We need a seal for the service opening at the back of a welding robot's cast base. The opening is 296 x 128 mm with 8 mm corners. Round it runs a recess, 4 mm deep and 312 x 142 mm at its mouth with 12 mm corners, narrowing by 0.1 mm a side toward its floor. A flat steel plate, 3 mm thick, closes down onto the face round the recess. Its six M5 screws stand outside the recess, 140 mm apart along the long sides. Grinding dust and weld smoke must stay out, and there is no pressure. The face of the recess is painted casting. Fitters take the plate off for service, and the seal should come away with it and not fall into the base. 1,000 a year.

The recess sets the closed height at 4 mm, so what I choose is how far the seal is squeezed. Soft closed-cell foam, 6 mm thick, is pressed down by a third. That takes up the roughness of painted iron and any bow of a 3 mm plate between screws 140 mm apart, without much force on it.

The ring is 311 x 141 mm outside, half a millimetre clear of the recess at its mouth, with the 296 x 128 mm opening cut out of it. This leaves a rim 7.5 mm wide at the ends and 6.5 mm along the sides, wider than it is thick, so it doesn't roll over when the plate closes.

It is die-cut in one piece from self-adhesive sheet. There is no joint to leak, and the adhesive holds it to the plate when the plate comes off.

The part in CadQuery (millimetres):

```python
"""Panel gasket. Drawn at its free thickness; the plate squeezes it by a third."""

import cadquery as cq

REAR_WINDOW = (296, 128, 8)
GASKET = (311, 141, 12)
GASKET_T = 6


def oblong(length, width, radius):
    return cq.Sketch().rect(length, width).vertices().fillet(radius).reset()


gasket = (
    cq.Workplane("XY")
    .placeSketch(oblong(*GASKET))
    .extrude(GASKET_T)
    .cut(cq.Workplane("XY").placeSketch(oblong(*REAR_WINDOW)).extrude(GASKET_T))
)

result = gasket
```
